A mobile robot's frame rests on three swinging arms. Each arm swings on a level pin, and this part joins the pin to the steel base plate, 6 thick, from above.

Measured from the base's top and the pin's middle:
- the pin is 15 in diameter, 24 above the base;
- on it swings a block 50 wide, with a bush flange of 3 on each side, and 72 long; its underside is 16 below the pin;
- the arm lies on the block, its underside 17 above the pin. Two arms are 50 wide and swing up to 4.9°; the third is 70 wide and swings 2°.

The heaviest pivot bears 2.4 kN of the frame's weight: its pin pushes this part up, away from the base. The part must come back to the same place after removal, because it sets the wheels' direction. It is reached only from below the base. Indoor, dry floor dust. Yearly need: 900.

The pin's two seats must be in line, so I mill both cheeks and the floor between them from one block of 6061, 94 x 56 x 38, and bore straight through before the slot is cut.

The slot is 56.4 wide: block and flanges take 56, and 0.4 lets them turn. Each cheek is then 18.8 thick, and 2.4 kN on two seats of 18.8 x 15 is only 4.3 MPa. The pin pushes up against the 6.5 of metal over each seat. Taken as a loose beam across the bore's 15, with 1.2 kN in its middle, that metal is bent with 34 MPa; 6061-T6 yields at about 240.

Height is tight both ways. The floor is 4 thick; at 4.9° the block's underside comes down to about 1.5 above it. The cheeks end 38 above the base, because the 70 wide arm overlaps them and at 2° dips to about 40.

Four M8 threads, 17 deep, take screws from below. The screws hold the fork down against the pin's push, 0.6 kN each, which is little for M8. They stand 19 to each side of the bore, clear of it. Two press-fit holes for 6 mm dowels, under the bore, bring the fork back to its place; 5.5 of metal is left above them.

The part in build123d (millimetres):

```python
"""Pivot fork."""

from build123d import *

BASE_Z = 58
BASE_T = 6
BASE_TOP = BASE_Z + BASE_T
ROCKER_W = 50
PIVOT_Z = 88
PIN_D = 15
PIVOT_BUSH = (PIN_D, 21, 15, 27, 3)  # bore, outside, length, flange, its thickness
DOWEL_D = 6
SHORT_DOWEL_L = 16
FORK_W, FORK_L, FORK_H, FORK_FLOOR = 94, 56, 38, 4
FORK_THREAD = 17
FORK_GAP = ROCKER_W + 2 * PIVOT_BUSH[4] + 0.4
FORK_SCREWS, FORK_DOWELS = [(s * 38, t * 19) for s in (-1, 1) for t in (-1, 1)], [(-38, 0), (38, 0)]
PITCH = {3: 0.5, 4: 0.7, 5: 0.8, 6: 1, 8: 1.25}
LEAD_IN = 0.5
TIGHT = 0.02
UP, DOWN = (Align.CENTER, Align.CENTER, Align.MIN), (Align.CENTER, Align.CENTER, Align.MAX)


def facing(origin, z_dir, x_dir=None):
    return Plane(origin, x_dir=x_dir, z_dir=z_dir).location


def up_from(z, spots):
    return [Pos(x, y, z) * Rot(180, 0, 0) for x, y in spots]


def drill(places, d, depth):
    """Holes that go in along each place's -z."""
    with Locations(*places):
        Cylinder(d / 2, depth, align=DOWN, mode=Mode.SUBTRACT)


def tap_blind(places, d, depth):
    drill(places, d, depth)
    drill(places, round(d - PITCH[d], 1), depth + 3 * PITCH[d])


with BuildPart() as fork:
    Box(FORK_W, FORK_L, FORK_H, align=UP)
    drill([facing((FORK_W / 2, 0, PIVOT_Z - BASE_TOP), (1, 0, 0))], PIN_D, FORK_W)
    chamfer(fork.edges().filter_by(GeomType.CIRCLE), LEAD_IN)
    with Locations((0, 0, FORK_FLOOR)):
        Box(FORK_GAP, FORK_L, FORK_H, align=UP, mode=Mode.SUBTRACT)
    tap_blind(up_from(0, FORK_SCREWS), 8, FORK_THREAD)
    drill(up_from(0, FORK_DOWELS), DOWEL_D - TIGHT, SHORT_DOWEL_L - BASE_T + 1)

result = fork.part
```
